- Sits between two clamp plates that tie neighbouring guard-rail panels together.
- The rails are upright tubes, 38 mm in diameter, with axes 120 mm apart. The gap between them is 82 mm.
- One steel plate, 180 × 80 × 5 mm, lies across each side of the pair.
- A single M10 bolt midway between the rails draws the plates together, and passes through this part.
- The plates must grip the rails, yet a hard pull on the spanner must not bow them into the gap. Expect up to 27 kN from the bolt.
- Ten in each machine, 40 a year.

If the spacer were as long as the rails are thick, the plates would land on it and grip nothing. It is therefore 37.5 mm long, against 38 mm of rail.

Each plate bows 0.25 mm before it touches. Over the 120 mm between rails that takes 48EIδ/L³, about 1.2 kN, and this is the grip. Beyond it, the bolt only squeezes the spacer.

A 20 × 4 mm tube leaves a 12 mm bore for the M10 bolt and 201 mm² of steel, so 27 kN gives 134 MPa in S235. It is sawn from stock and painted. The weak point is the 0.5 mm: a careless saw cut or thick paint on the ends uses it up.

CAD program (CadQuery, mm):

```python
"""Clamp spacer."""

import cadquery as cq

RAIL_D = 38
CLAMP_SPACER = (20, 4, RAIL_D - 0.5)  # shorter than the rails are thick, so that the plates squeeze

d, wall, length = CLAMP_SPACER

result = cq.Workplane("YZ").circle(d / 2).circle(d / 2 - wall).extrude(length)
```
